Front, floor and back of a control box that pulls out of a cart like a drawer. Separate side panels, outer faces 500 mm apart, are welded in and carry the slides. 100 a year.

Datum: middle of the lower front edge.

- The lid's underside is at height 198. It carries a foam strip 6 mm wide and 5 mm thick, its outer edge 6 mm inside the walls, to be squeezed by 30%.
- Front: a 52 mm meter and five devices with 22 mm necks in one row; the knobs are up to 56 mm across, and parts reach 88 mm inside. Also a handle with M5 screws 104 mm apart.
- Inside: a plate 440 x 320 mm on four standoffs, for 7.1 mm holes, carrying 5 kg.
- Back: nine M16 cable glands, and hinge screws at height 175, 12 mm either side of X ±150, in clinch nuts for 5.4 mm holes.
- The slides are 500 mm long; stay within them.

Dust and splashes reach it.

Three walls in a row can be one strip of sheet, so there is no seam between the floor and the front or back. I laser-cut it from 2 mm DC01 with all its holes and bend it into a U. The finish is paint.

The depth is 450 mm. The longest device takes 88 mm behind the panel and the plate takes 320, which leaves room for wires and glands, and the box stays within its slides.

The walls end at 194.5 mm, so the 5 mm foam is squeezed to 3.5 mm. A return 16 mm wide on top of front and back gives the foam a flat seat and stiffens the edges. The returns are bent first, while the strip is still flat and open to the tool.

The devices stand 70 mm apart, so even two 56 mm knobs side by side would have 14 mm between them. The meter's hole is 52.5 mm and the others 22.5. The handle sits below them, and the glands are in one row at height 80.

The model, in FreeCAD:

```python
"""Box body. Front, floor and back in one strip, with a return on top of each wall for the seal."""

import FreeCAD as App
import Part
from FreeCAD import Vector

sides = (-1, 1)
box_w = 500
box_d = 450
sheet = 2
box_return = 16
lid_top = 200
foam_gap = 3.5
box_h = lid_top - sheet - foam_gap
panel_z = 117
panel_pitch = 70
panel_hole = 22.5
meter_hole = 52.5
meter_x, buzzer_x, lamp_x, selector_x, stop_x, isolator_x = ((i - 2.5) * panel_pitch for i in range(6))
handle_z = 61
handle_w = 104
gland_z, gland_hole = 80, 16.5
gland_xs = {"motor 1": -180, "motor 2": -140, "minus": -100, "plus": -45, "pendant": 60, "brake": 100, "charger": 140, "beacon": 178, "aerial": 216}
hinge_x = 150
hinge_pitch = 24
hinge_reach = 30
hinge_r = 5
hinge_screw_xs = [s * hinge_x + t * hinge_pitch / 2 for s in sides for t in sides]
mount_y = 265
mount_screws = [(sx * 208, mount_y + sy * 148) for sx in sides for sy in sides]


def outline(points, x):
    """A polygon with square corners, across the box at x; a third number rounds that corner."""
    corners = [Vector(x, p[0], p[1]) for p in points]
    bends = []
    for i, p in enumerate(points):
        corner = corners[i]
        radius = p[2] if len(p) == 3 else 0
        back = (corners[i - 1] - corner).normalize() * radius
        ahead = (corners[(i + 1) % len(corners)] - corner).normalize() * radius
        middle = corner + (back + ahead) * (1 - 0.5 ** 0.5)
        bends.append((corner + back, middle, corner + ahead))
    edges = []
    for i, (start, middle, end) in enumerate(bends):
        edges.append(Part.LineSegment(bends[i - 1][2], start).toShape())
        if len(points[i]) == 3:
            edges.append(Part.Arc(start, middle, end).toShape())
    return Part.Face(Part.Wire(edges))


front_holes = [(meter_x, panel_z, meter_hole), *[(x, panel_z, panel_hole) for x in (buzzer_x, lamp_x, selector_x, stop_x, isolator_x)],
               *[(s * handle_w / 2, handle_z, 5.5) for s in sides]]
hinge_z = lid_top + hinge_r
back_holes = [*[(x, gland_z, gland_hole) for x in gland_xs.values()], *[(x, hinge_z - hinge_reach, 5.4) for x in hinge_screw_xs]]
floor_holes = [(x, y, 7.1) for x, y in mount_screws]

half = [(0, 0, 2 * sheet), (0, box_h, 2 * sheet), (box_return, box_h), (box_return, box_h - sheet), (sheet, box_h - sheet, sheet), (sheet, sheet, sheet)]
body = outline(half + [(box_d - p[0], *p[1:]) for p in reversed(half)], -box_w / 2).extrude(Vector(box_w, 0, 0))

drills = []
for y, holes in ((0, front_holes), (box_d, back_holes)):
    for x, z, d in holes:
        drills.append(Part.makeCylinder(d / 2, 4 * sheet, Vector(x, y - 2 * sheet, z), Vector(0, 1, 0)))
for x, y, d in floor_holes:
    drills.append(Part.makeCylinder(d / 2, 4 * sheet, Vector(x, y, -2 * sheet)))

result = body.cut(drills)
Part.show(result)
```
